- Two arms join a steriliser's lid to its hinge pin, and also stop the lid when it is open. 3,000 a year.
- Lid ring: 304 steel, 446 mm outside diameter, 22 mm high.
- Hinge pin: 12 mm, horizontal, 254 mm from the lid's axis and level with the middle of the ring. Both arms must turn on it without binding.
- The arms run between two fixed cheeks, 80.6 mm apart, one arm beside each.
- Stop: a fixed 10 mm pin parallel to the hinge pin, 19.9 mm nearer the vessel and 22.5 mm lower. The lid must rest on it when opened 110°.
- Load there: the lid's 118 N hangs 104 mm past the hinge pin, which makes 12 N m.
- The cabinet's deck lies 50 mm below the hinge pin.
- Damp room, disinfectant.

Everything this arm does lies in one plane, so it is a flat profile, laser cut from 10 mm plate of 304 and tumbled. It is welded to the ring.

- The inner end is 22 mm high, like the ring, and stops 33 mm from the hinge pin. Cut straight, it touches the curved ring at one face and leaves 1.6 mm at the other, which the weld fills.
- Beyond the pin a tail runs out 34 mm. Its lower edge lies 6 mm below the pin's centre and meets the stop at 110°. The contact is 28 mm from the pin, so 12 N m becomes about 440 N.
- The weakest section is across the pin hole. Even if one arm took all 12 N m, it would see 18 MPa.
- The 12.1 mm hole is drilled through both arms after welding. Holes cut beforehand would be pulled out of line by the weld and bind on the pin.

The model, in FreeCAD:

```python
"""Hinge arm, lying flat: the hinge pin's axis is Z, X points away from the lid, and Y is up when the lid is shut."""

import math

import FreeCAD as App
import Part
from FreeCAD import Vector

RING_R = 223
LID_H = 22
HINGE_R = 254
HINGE_T = 10
ARM_Y = 30
HINGE_PIN = 12
TAIL_L = 34
TAIL_W = 12
ARM_HOLE = HINGE_PIN + 0.1


def rod(d, low, high):
    return Part.makeCylinder(d / 2, high - low, Vector(0, 0, low))


def arm_outline():
    back = math.sqrt(RING_R ** 2 - ARM_Y ** 2) - HINGE_R
    points = [
        Vector(back, -LID_H / 2, 0),
        Vector(8, -LID_H / 2, 0),
        Vector(16, -TAIL_W / 2, 0),
        Vector(TAIL_L, -TAIL_W / 2, 0),
        Vector(TAIL_L, TAIL_W / 2, 0),
        Vector(10, LID_H / 2, 0),
        Vector(back, LID_H / 2, 0),
    ]
    return Part.Face(Part.makePolygon(points + points[:1]))


sheet = arm_outline().extrude(Vector(0, 0, HINGE_T))
# Upright edges beyond the pin, on the tail's side
corners = [e for e in sheet.Edges if e.BoundBox.ZLength > HINGE_T / 2 and e.CenterOfMass.x > 0]
sheet = sheet.makeFillet(3, corners)

holes = [(0, 0, ARM_HOLE)]
depth = 3 * HINGE_T

plate = sheet
for x, y, d in holes:
    plate = plate.cut(rod(d, -depth / 2, depth / 2).translated(Vector(x, y, 0)))

result = plate
Part.show(result)
```
